A 14-inch picture tube with its band, yoke and degaussing coil weighs 9.7 kg. This part takes the right half of that to the tray, with the cover on or off, and earths the band: 48 N at rest, 480 N in a 10 g bump. Datum: tube's centre line x = 0, monitor front y = 0, shelf z = 0 (mm).

- Tube lugs: rear faces y 40, x 155.7, z 53.4 and 296.6, on 4.8 screws driven from behind. The band reaches x 160.5.
- Tray, painted: bearing faces at x 168, M4 screws from outside at (y 78, z 56) and (130, 56), whose serrated heads bite through the paint.
- Cover: inner face x 172. It needs an M4 thread at (104, 285). Another cover screw's tip reaches x 167 at (104, 52).
- Degaussing coil, 7 thick, centred on y 109: two 3 mm ties at z 125 and 225 hold it to this part.
- Earth braid, 2 mm, hooked in at (118, 145).

Make 4,000 a year.

Galvanised steel, 1.5 mm thick, punched and bent: it carries the load and earths the band, by contact at the lugs and through the M4 screws at the painted tray.

The web stands upright with its outer face at x = 168, flat against the tray's bearing faces, and a foot widens it to span both M4 screws. At top and bottom a tab 14 mm high turns inward behind each lug, with a 5.5 mm hole, so the tube's own screws clamp it. In the bump each lug brings 240 N, 12 mm from the web. The tab's section is 1.5 × 14² / 6 = 49 mm³, which gives 59 MPa.

The same moment then bends the web flat, and this sets the sheet. In 1 mm, the web's width of 78 mm would give only 78 × 1² / 6 = 13 mm³ and 222 MPa, about where this soft steel yields, with no margin in the bump. In 1.5 mm it gives 78 × 1.5² / 6 = 29.3 mm³ and 98 MPa, less than half of that.

The cover is 4 mm away from the web, so a pressed pad 3.7 mm high brings a clinch nut out to it and leaves 0.3 mm of play. An 8 mm hole lets the lower cover screw's tip pass free. Paired slots of 2 × 4 take each coil tie round the web, and a 3 mm hole takes the braid.

The part in CadQuery (millimetres):

```python
"""Right side bracket. Carries the tube's lugs on the tray, with the cover on or off."""

import cadquery as cq

width = 346
sheet = 1.5  # in 1 mm the web would be at its yield in a 10 g bump
case_y, case_high_z, case_low_z = 104, 285, 52
case_screws = [(case_y, case_high_z), (case_y, case_low_z)]
cover_sheet = 1
cover_play = 0.3
tube_hole = 5.5
clinch_d = 5.4
screen_z = 175
lug_y, lug_t, lug_x, lug_z = 38, 2, 311.4 / 2, 243.2 / 2
lugs = [(lug_x, screen_z + v * lug_z) for v in (-1, 1)]
coil_d = 7
coil_y = 109
tie_t = 1
tie_slot = (2, 4)
tie_z = (screen_z - 50, screen_z + 50)
tie_slots = [(coil_y + s * (coil_d + tie_t) / 2, z) for s in (-1, 1) for z in tie_z]
flange_x = width / 2 - cover_sheet - cover_play  # the pad's outer face, short of the cover by its play
stay_x = 168
stay_y = (46, 124)
stay_foot = (66, 42, 142, 66)
tab_x = 150
tab_z = (lug_z - 9, lug_z + 5)
emboss_d = 14
stay_z, stay_screws, braid_hole = (screen_z - tab_z[1], screen_z + tab_z[1]), [(78, 56), (130, 56)], (118, 145)
pad_high = flange_x - stay_x  # the pad's height above the web's outer face


def emboss(x, d, high):
    """The pad's cone at the upper case screw, rising outwards from x."""
    return cq.Workplane(
        obj=cq.Solid.makeCone(d / 2 + high, d / 2, high, cq.Vector(x, *case_screws[0]), cq.Vector(1, 0, 0))
    )


def folded(start, end):
    """A lug tab with its bend, from start to end in z."""
    y = lug_y + lug_t
    return (
        cq.Workplane("XY", origin=(0, 0, start))
        .moveTo(stay_x, stay_y[0])
        .lineTo(stay_x, y + 2 * sheet)
        .tangentArcPoint((-2 * sheet, -2 * sheet))
        .lineTo(tab_x, y)
        .lineTo(tab_x, y + sheet)
        .lineTo(stay_x - 2 * sheet, y + sheet)
        .tangentArcPoint((sheet, sheet))
        .lineTo(stay_x - sheet, stay_y[0])
        .close()
        .extrude(end - start)
    )


stay_tabs = [sorted(screen_z + v * z for z in tab_z) for v in (-1, 1)]
stay_holes = [(stay_screws, clinch_d), ([case_screws[1]], 8), ([braid_hole], 3)]  # the case screw's tip passes free

foot_y0, foot_z0, foot_y1, foot_z1 = stay_foot
profile = (
    cq.Workplane("YZ", origin=(stay_x - sheet, 0, 0))
    .polyline([
        (stay_y[0], stay_z[0]),
        (foot_y0, stay_z[0]),
        (foot_y0, foot_z0),
        (foot_y1, foot_z0),
        (foot_y1, foot_z1),
        (stay_y[1], foot_z1),
        (stay_y[1], stay_z[1]),
        (stay_y[0], stay_z[1]),
    ])
    .close()
    .pushPoints(tie_slots)
    .rect(*tie_slot)
)
for points, d in stay_holes:
    profile = profile.pushPoints(points).circle(d / 2)
bracket = profile.extrude(sheet)

for tab in stay_tabs:
    bracket = bracket.union(folded(*tab))

tube_holes = (
    cq.Workplane("XZ", origin=(0, lug_y + lug_t, 0))
    .pushPoints(lugs)
    .circle(tube_hole / 2)
    .extrude(4, both=True)
)
pad_hole = (
    cq.Workplane("YZ", origin=(stay_x, 0, 0))
    .pushPoints(case_screws[:1])
    .circle(clinch_d / 2)
    .extrude(2 * pad_high)
)

result = (
    bracket
    .cut(tube_holes)
    .union(emboss(stay_x, emboss_d, pad_high))
    .cut(emboss(stay_x - sheet, emboss_d, pad_high))
    .cut(pad_hole)
)
```
